Clamp a pair of ball bearings in their housing so that they hold a screw against 2,080 N of thrust pushing towards your part.

Measure from the exposed face of the outer ring, outwards along the shaft. That face is a ring from 23.6 to 28 mm in diameter, lying 1.3 mm inside the mouth of a 28 mm bore. The pair's width may vary by 0.5 mm, and the clamp must still press on the rings. Four M4 screws come through the housing at ±13 mm from the axis in both directions, and end 8.4 mm from the ring face.

A 17 mm spacer turns in the middle, followed by a locknut 21.9 mm across its corners, which starts at 5 mm. The space around is 38 mm square with 8.5 mm corner radii, and ends at 8 mm, where the locknut's set screw needs access. Build rate: 600 a year.

The screws have no room for nuts behind them, so the retainer carries their threads. Each takes up to 2,080 / 4 = 520 N on top of its tightening load, in only 5 mm of M4 thread, which is why I choose C45 steel over aluminium. It is milled with spigot, bore and threads in one set-up, then faced and blackened.

The plate is a 45 mm disc cut to 36 mm square. This keeps metal round the corner threads and clears the chamber's rounded corners.

A spigot, 27.9 mm in diameter and 2.2 mm high, enters the bore by 1.3 mm. That leaves 0.9 mm between plate and housing. The pair's width takes up to 0.5 mm of it, and at general tolerances (ISO 2768-m) the bore may also be 0.2 mm too deep and the spigot 0.1 mm too short: 0.5 + 0.2 + 0.1 = 0.8 mm. At worst 0.1 mm stays open, so the screws always clamp the rings. A 2 mm spigot would leave only 0.7 mm, and at worst the plate would meet the housing 0.1 mm before the spigot reached the rings.

The 23 mm bore clears the turning spacer and the locknut's corners. The whole part ends 7.2 mm from the ring face, within the 8 mm and short of the set screw.

The model, in build123d:

```python
"""Bearing retainer. Back on z = 0; the spigot presses the outer rings."""

from build123d import *

EDGE_BREAK = 0.3
RETAINER_D, RETAINER_SQ, RETAINER_T, RETAINER_BORE = 45, 36, 5, 23
SPIGOT_D, SPIGOT_H = 27.9, 2.2  # keeps the plate 0.9 off the housing; width and depth tolerances take up to 0.8
RETAINER_HOLES = 26
UP = (Align.CENTER, Align.CENTER, Align.MIN)


def retainer_outline():
    with BuildSketch() as outline:
        Circle(RETAINER_D / 2)
        Rectangle(RETAINER_SQ, RETAINER_SQ, mode=Mode.INTERSECT)
    return outline.sketch


with BuildPart() as retainer:
    with BuildSketch():
        add(retainer_outline())
    extrude(amount=RETAINER_T)
    with Locations((0, 0, RETAINER_T)):
        Cylinder(SPIGOT_D / 2, SPIGOT_H, align=UP)
    chamfer(retainer.edges().group_by(Axis.Z)[-1], EDGE_BREAK)
    Hole(RETAINER_BORE / 2)
    with GridLocations(RETAINER_HOLES, RETAINER_HOLES, 2, 2):
        Hole(4 / 2)

result = retainer.part
```
